A robot's thumb is carried by a small box that swings about a 4 mm drive shaft. Two identical blocks, at the rear and at the front, form the box's ends. That makes six a year.

From the shaft's axis:
- The box's top plate lies at 8 mm and its bottom plate at -12 mm. Both are 17 mm wide, with M2 countersunk screws at ±5 mm.
- Each block holds a 4 × 9 × 2.5 mm ball bearing.
- The rear block also centres a pulley, which turns the box with 0.5 N m. The pulley has a 9 mm spigot, 3.4 mm long, and M2 screws at ±6.3 mm that reach 5.2 mm past its face.
- Between that pulley's face and a second one on the shaft are 6.6 mm. The second pulley's face has open seats for tendon balls, from 3.95 mm off the axis outward, which must stay covered.
- At the front, 6.9 mm are free.

If one block is to serve at both ends, the rear one decides its shape. A single seat of 9.05 mm, 6 mm deep, takes the bearing at its bottom and the pulley's spigot in its mouth, so the pulley runs true to the shaft. The front block simply leaves the mouth empty.

The block is 6.5 mm thick and passes the second pulley by 0.1 mm. The bearing's shoulder leaves an opening of only 7.4 mm. That is 3.7 mm from the axis, inside the ball seats, so the block's face keeps the balls in.

Two M2 threads at ±6.3 mm take the pulley's torque: 0.5 N m over 12.6 mm is 40 N a screw. Top and bottom each have two M2 threads, 4.1 mm deep, in the middle of the thickness.

Flat faces and one stepped bore suit plain milling. 7075-T6 gives the small threads their strength, and the block is anodised black.

CAD program (CadQuery, mm):

```python
"""Carrier block. Lies flat: x across the carrier, y up, z along the rotation axis."""

import cadquery as cq

LEAD = 0.3  # lead-in chamfer
BOND = 0.05  # glue gap, on the diameter of a seat
PITCH = {1.6: 0.35, 2: 0.4, 2.5: 0.45, 3: 0.5, 4: 0.7}
BEARINGS = {"MR63": (3, 6, 2), "683": (3, 7, 2), "MF74": (4, 7, 2), "684": (4, 9, 2.5), "694": (4, 11, 4)}  # bore, d, w
SHOULDER = 0.8
CARRIER_W = 17
BLOCK_LOW = -12
BLOCK_TOP = 8
BLOCK_T = 6.5
BLOCK_SCREW_Y, PULLEY_SCREW_Y, BLOCK_LIP = 5, 6.3, 0.5


def tapped(body, face, origin, points, d, depth):
    """Threaded holes in a face, each with the pilot running on below the thread."""
    return (
        body.faces(face)
        .workplane(origin=origin)
        .pushPoints(points)
        .hole(d, depth)
        .pushPoints(points)
        .hole(d - PITCH[d], depth + 2 * PITCH[d])
    )


bearing_d = BEARINGS["684"][1]
block_screws = [(-BLOCK_SCREW_Y, 0), (BLOCK_SCREW_Y, 0)]

part = (
    cq.Workplane("XY")
    .box(CARRIER_W, BLOCK_TOP - BLOCK_LOW, BLOCK_T, centered=(True, False, False))
    .translate((0, BLOCK_LOW, 0))
)

# A seat with a glue gap and a shoulder for the outer ring
part = (
    part.faces("<Z")
    .workplane(origin=(0, 0, 0))
    .hole(bearing_d + BOND, BLOCK_T - BLOCK_LIP)
    .faces("<Z")
    .edges("%CIRCLE")
    .chamfer(LEAD)
)
part = (
    part.faces("<Z")
    .workplane(origin=(0, 0, 0))
    .hole(bearing_d - 2 * SHOULDER)
    .pushPoints([(-PULLEY_SCREW_Y, 0), (PULLEY_SCREW_Y, 0)])
    .hole(2)
)

part = tapped(part, ">Y", (0, BLOCK_TOP, BLOCK_T / 2), block_screws, 2, 4.1)
part = tapped(part, "<Y", (0, BLOCK_LOW, BLOCK_T / 2), block_screws, 2, 4.1)

result = part
```
